We need the piece that ties each side wall of a cutting carriage to its chassis plate. Take as datum the chassis top, midway along the joint. The chassis has two M5 threads 36 mm either side of the datum, on a line 6.5 mm in from the wall. A 1.5 mm sheet lies against the wall's inner face. The wall has three countersunk M5 clearance holes, at the middle and 56 mm either side, 10 mm above the chassis. Their screws go in from outside, and nobody can reach behind them once the electrics are in. A power supply leaves 10.5 mm of width from the sheet, and there is 140 mm of length. The carriage is lifted by a handle between the walls, so allow 180 N on one side. Make 800 a year; the same piece must serve left and right.

The joint is a corner between two plates, with screws from two directions and no access for nuts. A plain bar does it: aluminium flat, 10 × 20 mm, sawn to 136 mm. Its width leaves 0.5 mm to the power supply.

Three M5 threads run right through the 10 mm width, 10 mm above the base, so the wall screws need nothing behind them. Two 5.5 mm holes run down through the 20 mm height to the chassis threads. They stand 20 mm from the nearest cross thread, so the screws never meet. On the two chassis screws, 180 N is 90 N each, or some 600 N on one of them with the handle 195 mm off the middle, which is still small for M5.

The hole pattern is symmetrical and the threads go right through, so one piece fits both sides. Drilling and tapping in a jig keeps the two rows in step with the plates.

The model, in OpenSCAD:

```openscad
// Cleat.

$fn = 96;
eps = 0.01;

M = 5;
CLEAR = 5.5;
MOUTH = M + 0.6;
CLEAT_W = 10;
CLEAT_H = 20;
CLEAT_L = 136;
CLEAT_DOWN = [-36, 36];
CLEAT_ACROSS = [-56, 0, 56];

// A clearance hole through the height.
module plain() {
    translate([0, 0, -eps])
        cylinder(d = CLEAR, h = CLEAT_H + 2 * eps);
}

// A threaded hole through the width, chamfered at its mouth on +x.
module tapped() {
    translate([CLEAT_W / 2 + eps, 0, CLEAT_H / 2])
        rotate([0, -90, 0]) {
            cylinder(d = M, h = CLEAT_W + 2 * eps);
            cylinder(d1 = MOUTH + 2 * eps, d2 = M - 2 * eps, h = (MOUTH - M) / 2 + 2 * eps);
        }
}

difference() {
    translate([-CLEAT_W / 2, -CLEAT_L / 2, 0])
        cube([CLEAT_W, CLEAT_L, CLEAT_H]);
    for (y = CLEAT_DOWN)
        translate([0, y, 0])
            plain();
    for (y = CLEAT_ACROSS)
        translate([0, y, 0])
            tapped();
}
```
